- Carries the rubber tyre of a toy robot's drive, and takes its torque from a steel axle.
- Datum: end face of the inner bearing, on the axle; distances run outward.
- Axle: 2.0 across, knurled under the wheel, with a collar 3.2 across from 7.0 to 7.8. It is pushed in from the collar's side. The outer bearing starts at 7.9.
- Tyre: 24 across outside and 6.5 wide; its bore, 18.5 narrowing outward to 18.3, is to be stretched by about 2.5 %. It must not creep toward the inner bearing.
- Loads: 39 mN m when the robot is held; 8 N down when a child leans on it.
- Hard indoor floors. 200,000 a year.

The rim has to stretch the tyre, so it is 19.0 across and tapers to 18.8. A shoulder, 21 across and 1 thick, stops the tyre on the inner side. It stays 1.5 above the floor.

The hub is pressed on until it meets the axle's collar, which sets the wheel's place: its inner face then runs 0.3 clear of the bearing. The bore is 1.98, with a lead-in at the collar's end, and grips over 5.9. At 39 mN m the knurl passes 39 N over π x 2 x 5.9 = 37 mm², about 1 MPa, which ABS holds without a key or a screw.

Solid, the wheel would be 7.5 thick and sink as it cooled. It is a 1.4 web with a rim of about the same thickness instead, and six thin spokes tie rim and hub on the open side. Everything draws in one direction, so the mould needs no slides.

CAD program (build123d, mm):

```python
"""Wheel."""

from functools import cache
from math import atan2, copysign, cos, radians, sin, tan
from build123d import *

BOSS_DRAFT = 0.6
PRESS_D = 1.98
WHEEL_X = (38.1, 45.6)
RIM_D = 19.0
AXLE_COLLAR = (3.2, 0.8)  # the wheel is pressed on up to it


def spot(axis, u, v, w):
    return Vector(*{"x": (w, u, v), "y": (u, w, v), "z": (u, v, w)}[axis])


def rect(u0, u1, v0, v1, r=0):
    return [(u0, v0, r), (u1, v0, r), (u1, v1, r), (u0, v1, r)]


def swung(corners, angle, at=(0, 0)):
    c, s = cos(radians(angle)), sin(radians(angle))
    return [(at[0] + p[0] * c - p[1] * s, at[1] + p[0] * s + p[1] * c, *p[2:]) for p in corners]


def outline(place, corners, grow=0.0):
    """A closed wire through corners (u, v, radius), set out by grow; place turns u, v into a point."""
    points = [Vector(c[0], c[1]) for c in corners]
    way = copysign(1, sum(a.cross(b).Z for a, b in zip(points, points[1:] + points[:1])))
    runs = []
    for k, (point, corner) in enumerate(zip(points, corners)):
        before, after = (point - points[k - 1]).normalized(), (points[(k + 1) % len(points)] - point).normalized()
        turn = atan2(before.cross(after).Z, before.dot(after))
        point += (before + after).normalized().cross(Vector(0, 0, way)) * (grow / cos(turn / 2))
        r = max(corner[2] + grow * way * copysign(1, turn), 0.1) if len(corner) > 2 and corner[2] else 0
        reach = r * tan(abs(turn) / 2)
        runs.append([place(p.X, p.Y) for p in (point - before * reach, point + (after - before).normalized() * (r / cos(turn / 2) - r), point + after * reach)])
    edges = []
    for (start, middle, end), following in zip(runs, runs[1:] + runs[:1]):
        edges += [Edge.make_three_point_arc(start, middle, end)] if (end - start).length > 1e-6 else []
        edges += [Edge.make_line(end, following[0])] if (following[0] - end).length > 1e-6 else []
    return Wire(edges)


def lofted(axis, *levels):
    """A straight-sided loft through levels of (corners, height, grow)."""
    return Solid.make_loft([outline(lambda u, v: spot(axis, u, v, w), corners, grow) for corners, w, grow in levels], ruled=True)


def block(axis, corners, a, b, draft=0.0, grow=0.0):
    """An outline extruded from a to b; it widens toward b by the draft."""
    if not draft:
        return Solid.extrude(Face(outline(lambda u, v: spot(axis, u, v, a), corners, grow)), spot(axis, 0, 0, b - a))
    return lofted(axis, (corners, a, grow), (corners, b, grow + abs(b - a) * tan(radians(draft))))


def spun(axis, at, corners):
    """A profile of (radius, height, corner radius) revolved about an axis."""
    face = Face(outline(lambda r, w: spot(axis, at[0], at[1] + r, w), corners))
    return Solid.revolve(face, 360, Axis(spot(axis, at[0], at[1], 0), spot(axis, 0, 0, 1)))


@cache
def make_wheel():
    """About z, from its inner face."""
    w, r = WHEEL_X[1] - WHEEL_X[0], RIM_D / 2
    hub = w - AXLE_COLLAR[1]
    with BuildPart() as wheel:
        add(spun("z", (0, 0), [(PRESS_D / 2, 0), (r + 1, 0), (r + 0.95, 1), (r, 1), (r - 0.1, w), (r - 1.3, w), (r - 1.45, 1.4), (2.4, 1.4), (2.25, hub), (PRESS_D / 2 + 0.3, hub), (PRESS_D / 2, hub - 0.8)]))
        add([block("z", swung(rect(2, r - 1, -0.45, 0.45), 60 * k), w - 1.5, 1, BOSS_DRAFT) for k in range(6)])  # spokes
    return wheel.part


result = make_wheel()
```
